When a short circuit pulls a breaker's plunger down 3.3 mm, this part must first push the common trip bar 1.3 mm, against about 3 N, and only then knock the contact arm open, without joining live plunger to arm. From the coil's axis and the yoke's lower face, the plunger has a 1.92 mm hole at 13.3 to 17.3 mm up, reached through a 2.4 mm bore in a core that ends 1 mm below the face; the arm's top lies 10.85 mm down on the axis, and the trip bar's toe 40.9 mm down, 5 to 9 mm to the left. A braid reaches 5.25 mm left, a guide at 28.6 to 31.5 mm down has a wall 8.2 mm left and a floor 1.2 mm behind the axis, and a crossbar passes 1.15 mm in front; 300,000 a year are needed.

One moving piece does both jobs, so their order is set by its lengths. The rod ends 0.4 mm above the trip bar and frees the latch after 0.4 + 1.3 = 1.7 mm. The hammer starts 2.35 mm above the arm and has the last 0.95 mm of the stroke to throw it open.

It touches live iron and the arm, so it is an insulator: glass-filled PBT, moulded lying flat.

The 2 mm stem is pressed 4 mm into the plunger. Solid and blunt, it wouldn't go home: squeezing solid PBT by 0.08 mm takes about 9000 × 0.04 / 0.65 = 550 MPa, some four times its strength. So its top 4.2 mm is slimmed to 1.8 mm, with four lengthwise ribs 0.2 mm wide standing out to 2 mm across; only these are crushed, and air escapes between them. They grip over 3.2 mm and yield at about 140 MPa, so with a friction of 0.3 the stem goes in with about 4 × 0.2 × 3.2 × 140 × 0.3 = 108 N, or 42 MPa in its slim end. It must be pushed at the hammer, in line with the stem, not at the slender rod. The ribs taper to nothing 0.5 mm short of the end, which narrows to 1.2 mm and so finds the hole up to 0.36 mm off centre. A beam 3 mm deep carries the rod 7 mm to the left, past the arm and 0.75 mm clear of the braid. The rod is 2 mm wide and 2.1 mm deep, which just fits between the guide's floor and the crossbar. Over its free 36 mm it would buckle at about π² × 9000 × 1.4 / 36² = 96 N, far above the 3 N needed.

Both lower ends are bevelled in front to clear bar and arm as they tilt.

The model, in build123d:

```python
"""Striker. x runs right from the pole's middle, 2 left of the coil's axis; y up from 13.3 below the yoke's lower face; z forward from the coil's axis."""

from build123d import *

SIDE = Plane.ZY
ARM_X = 2
COIL_X = ARM_X
YOKE_Y = (13.3, 31)
CORE_L = 6
AIR_GAP = 3.3
PLUNGER_Y = YOKE_Y[0] + CORE_L + AIR_GAP
STEM_D, STEM_IN, HAMMER_Y, ROD_X, ROD_W, ROD_TIP = 2, 8, 4.8, -5, 2, -27.2


def span(size, middle=0):
    return middle - size / 2, middle + size / 2


def side(x):
    return SIDE.offset(-x)


def outline(plane, points):
    with BuildSketch(plane) as sketch:
        Polygon(*[tuple(p)[:2] for p in points], align=None)
        for a, b, radius in (p for p in points if len(p) == 3):
            fillet(sketch.vertices().sort_by_distance((a, b, 0))[0], radius)
    return sketch.sketch


def prism(points, x, mode=Mode.ADD):
    """A side profile from x[0] to x[1]."""
    extrude(outline(side(min(x)), points), abs(x[1] - x[0]), dir=(1, 0, 0), mode=mode)


beam, end = YOKE_Y[0] - 1.5, PLUNGER_Y + STEM_IN
with BuildPart() as striker:
    stem = [(0, beam), (STEM_D / 2, beam), (STEM_D / 2, end - 1), (0.85, end - 0.25), (0.6, end), (0, end)]  # radius, y
    revolve(outline(Plane.XY, [(COIL_X + r, y) for r, y in stem]), Axis((COIL_X, 0, 0), (0, 1, 0)))
    with BuildSketch(Plane.XZ.offset(-end)), Locations((COIL_X, 0)):  # slims the end between four crush ribs, which both mould halves can draw
        Circle(1.5)
        Circle(0.9, mode=Mode.SUBTRACT)
        Rectangle(4, 0.2, mode=Mode.SUBTRACT)
        Rectangle(0.2, 4, mode=Mode.SUBTRACT)
    extrude(amount=4.2, mode=Mode.SUBTRACT)  # 0.2 past the hole, so that the end seats and not the shoulder
    (left, right), (inner, outer) = span(ROD_W, ROD_X), span(3, COIL_X)
    plan = [(left, ROD_TIP), (right, ROD_TIP), (right, beam - 3, 1), (inner, beam - 3, 1), (inner, HAMMER_Y), (outer, HAMMER_Y), (outer, beam), (left, beam, 2)]
    extrude(outline(Plane.XY, plan), ROD_W / 2 + 0.05, both=True)
    for tip, x in ((ROD_TIP, (left, right)), (HAMMER_Y, (inner, outer))):  # bevelled to clear the turned trip bar and the open arm
        prism([(0, tip), (ROD_W, tip), (ROD_W, tip + 1)], x, Mode.SUBTRACT)

result = striker.part
```
